A T-slot runs along the side rail of a conveyor's discharge end. Dust and small parts would collect in it, and screw heads lie at its bottom. It needs a cover that comes off by hand for service.

- Slot: mouth 8.2 mm wide between lips 4.5 mm thick, then 20 mm wide, 12.25 mm deep in all.
- The rail's face has a shallow rebate along the mouth, 15.4 mm wide and 1 mm deep.
- Screw heads reach up to 8.9 mm below the face. Above them the lips are bored out to 12 mm.
- Length to cover: from the rail's end to 16 mm short of an M8 bolt in the slot, which is 622 mm from that end.
- A flat steel plate is screwed on over part of the covered length, tight on the rail's face.
- One per machine, 300 a year. The machine's other rails have the same slot; together they need nearly 5 m of cover.

At nearly 5 m a machine, about 1,450 m a year, a simple extrusion die pays, and each cover is then only a cut length. PVC is cheap, springs enough to snap in, and can be coloured through.

The cap is 15 mm wide and 1 mm thick. It fills the rebate flush, so the steel plate lies flat over it, and it still bridges the 12 mm bores.

Two legs, 1 mm thick, stand 8.1 mm apart over their outsides, just inside the mouth. Below the lips each has a barb that reaches 0.4 mm further out. The barb tapers to its tip, so the strip goes in with a push of the thumb and comes out with a blade under its end.

The legs end 6.5 mm below the rail's face, which leaves 2.4 mm above the screw heads. This piece is cut to 606 mm.

The part in build123d (millimetres):

```python
"""Head strip. x = 0 is the middle of its length; z = 0 is the underside of its cap, 1 mm below the rail's face."""

from build123d import *

MOUTH = 8.2
SIDE_SLOT = (4.5, 20, 12.25, 11)  # slot I8: lip, width under it, depth, width of the floor
STRIP_W = 15
STRIP_T = 1
HEAD_RAIL = (-700, -62)
CREST_BOLT = (-78, 0)
SIDES = (-1, 1)  # the two legs


def span(x0, x1, y0, y1, radius=0, mode=Mode.ADD):
    """A rectangle by its edges, in the open sketch."""
    with Locations(((x0 + x1) / 2, (y0 + y1) / 2)):
        if radius:
            RectangleRounded(abs(x1 - x0), abs(y1 - y0), radius, mode=mode)
        else:
            Rectangle(abs(x1 - x0), abs(y1 - y0), mode=mode)


def outline(*points, mode=Mode.ADD):
    """A polygon in the open sketch."""
    area = sum(a[0] * b[1] - a[1] * b[0] for a, b in zip(points, points[1:] + points[:1]))
    Polygon(*(points if area > 0 else points[::-1]), align=None, mode=mode)


def strip_section(width=STRIP_W, grip=SIDE_SLOT[0] - STRIP_T):
    """A slot cover: a cap on z = 0, and two barbed legs that snap under the lips."""
    leg = MOUTH / 2 - 0.05
    with BuildSketch() as section:
        span(-width / 2, width / 2, 0, STRIP_T)
        for s in SIDES:
            outline((s * (leg - 1), 0), (s * leg, 0), (s * leg, -grip), (s * (leg + 0.4), -grip), (s * (leg - 0.3), -grip - 2), (s * (leg - 1), -grip - 2))
    return section.sketch


HEAD_STRIP = (HEAD_RAIL[0], CREST_BOLT[0] - 16)
ends = HEAD_STRIP
section = strip_section

with BuildPart() as cover:
    extrude(Plane.YZ * section(), amount=(ends[1] - ends[0]) / 2, both=True)

result = cover.part
```
